Service staff take this cover off a servo motor to reach the resolver and plugs behind it. The datum is its joint with the rear housing.
- Housing: 92.5 mm square, corners on a 110 circle, with a bore 83 across and 7 deep
- Threads in the housing: four M4, 13 deep, at the corners of an 81 × 50 rectangle
- Four open bolt pockets in the housing's face, 9 across on a 97 circle at the corners, are to be covered.
- The joint keeps out dust and water jets (IP65).
- The seal will stick; the cover must still come off with a screwdriver and a hex key, without damage to the sealed bore.
- Loose leads lie just inside, so leave them some room.
- At most 25 mm may stand behind the joint.
- 1,500 are needed a year.

A plate 11 mm thick, gravity die cast in A356, covers the housing's face and its bolt pockets. Only the joint face and the spigot are turned. The spigot is 82.94 mm across and 6 long, with a groove for an 80 × 1.5 O-ring. The four screws pass outside it, so they need no seals of their own.

The screw heads sit in 5 mm counterbores, which leaves 6 mm under them. An M4 × 16 screw then has 10 mm of thread in the housing.

The inside is hollowed 8 mm deep and about 71 across. This gives the leads room and saves about 80 g. Outside, a ring 76 mm across stands 7 mm out round a shallow recess, which makes 18 mm in all.

Two notches, 1.5 mm deep, open at the edge of the joint face for a screwdriver. They end 43.5 mm from the axis, 1.5 mm short of the bore's chamfer.

The model, in CadQuery:

```python
"""Rear cover."""

from math import radians, tan
import cadquery as cq

COVER_T = 11
RING_H = 7
LEAD_IN = 0.5
EDGE_BREAK = 0.4  # on the castings' cut edges that a hand meets
DRAFT = 1
CAST_R = 2
REGISTER_D = 83
REGISTER_L = 6
REGISTER_PLAY = 0.06
ORING_AT, ORING_GROOVE_W, ORING_GROOVE_D = 3, 2, 80.7
HOUSING_SIZE = 92.5
COVER_SIZE, COVER_CORNER_D, COVER_EDGE_R = HOUSING_SIZE, 109.5, 1
PRY_ANGLES, PRY_AT, PRY_L, PRY_W, PRY_DEPTH = (0, 270), 47, 14, 7, 1.5  # notches to lever it off, at +x and -y
RING_D, RING_DRAFT, RECESS_D, RECESS_DEPTH = 76, 3, 61, 4
COVER_ROOM_D, COVER_ROOM_DEPTH = 71.5, 8
COVER_SCREW_X, COVER_SCREW_Y, COVER_SINK_D, COVER_SINK = 81, 50, 7.5, 5
COVER_HOLE = 4.5


def lean(length, angle):
    return length * tan(radians(angle))


def half_section(points):
    """The half section of a round piece, from corners (r, z), or (r, z, radius) where they are rounded."""
    section = cq.Sketch().polygon([p[:2] for p in [*points, points[0]]])
    for r, z, radius in (p for p in points if len(p) == 3):
        section = section.vertices(cq.selectors.NearestToPointSelector((r, z, 0))).fillet(radius).reset()
    return section


def turned(points):
    """The round piece with that half section, about the z axis."""
    return cq.Workplane("XZ").placeSketch(half_section(points)).revolve(360, (0, 0, 0), (0, 1, 0))


def spigot(z, way):
    """Corners of a spigot with its O-ring groove, from the joint face at z to its tip."""
    r, groove = (REGISTER_D - REGISTER_PLAY) / 2, ORING_GROOVE_D / 2
    near, far = ORING_AT - ORING_GROOVE_W / 2, ORING_AT + ORING_GROOVE_W / 2
    corners = [(r, 0), (r, near), (groove, near), (groove, far), (r, far), (r, REGISTER_L - LEAD_IN), (r - LEAD_IN, REGISTER_L)]
    return [(radius, z + way * out) for radius, out in corners]


def frame_block(size, corner_d, z, length, draft):
    """A length of the frame's outline, a square with turned corners, drafted away from z."""
    cone = [(0, z), (corner_d / 2, z), (corner_d / 2 - lean(abs(length), draft), z + length), (0, z + length)]
    block = cq.Workplane("XY", origin=(0, 0, z)).rect(size, size).extrude(length, taper=draft)
    return block.intersect(turned(cone))


COVER_RING = [
    (RING_D / 2 + lean(RING_H, RING_DRAFT), -COVER_T, CAST_R),
    (RING_D / 2, -COVER_T - RING_H, LEAD_IN),
    (RECESS_D / 2, -COVER_T - RING_H, LEAD_IN),
    (RECESS_D / 2 - lean(RECESS_DEPTH, RING_DRAFT), RECESS_DEPTH - COVER_T - RING_H, CAST_R / 2),
    (0, RECESS_DEPTH - COVER_T - RING_H),
]
COVER_ROOM = [(0, -COVER_ROOM_DEPTH), (COVER_ROOM_D / 2 - lean(COVER_ROOM_DEPTH + REGISTER_L, RING_DRAFT), -COVER_ROOM_DEPTH, CAST_R), (COVER_ROOM_D / 2, REGISTER_L)]


def cover_outside():
    """The cover's skin: the plate with its raised ring."""
    plate = frame_block(COVER_SIZE, COVER_CORNER_D, 0, -COVER_T, DRAFT).faces("<Z").edges().fillet(COVER_EDGE_R)
    return plate.union(turned([(0, 0), (RING_D / 2 + 2 * CAST_R, 0), (RING_D / 2 + 2 * CAST_R, -COVER_T), *COVER_RING]))


cover = (
    cover_outside()
    .faces(">Z")
    .edges()
    .chamfer(EDGE_BREAK)
    .union(turned([(0, 0), *spigot(0, 1), (0, REGISTER_L)]))
    .cut(turned([*COVER_ROOM, (0, REGISTER_L)]))
)

cover = (
    cover.copyWorkplane(cq.Workplane(cq.Plane((0, 0, -COVER_T), (1, 0, 0), (0, 0, -1))))
    .rarray(COVER_SCREW_X, COVER_SCREW_Y, 2, 2)
    .cboreHole(COVER_HOLE, COVER_SINK_D, COVER_SINK)
)
cover = (
    cover.edges("%CIRCLE")
    .filter(lambda e: abs(e.radius() - COVER_SINK_D / 2) < 1e-3)
    .edges("<Z")
    .chamfer(EDGE_BREAK)
)

notch = cq.Workplane("XY").pushPoints([(PRY_AT, 0)]).slot2D(PRY_L, PRY_W, 90).extrude(-PRY_DEPTH)
for angle in PRY_ANGLES:
    cover = cover.cut(notch.rotate((0, 0, 0), (0, 0, 1), angle))

result = cover
```
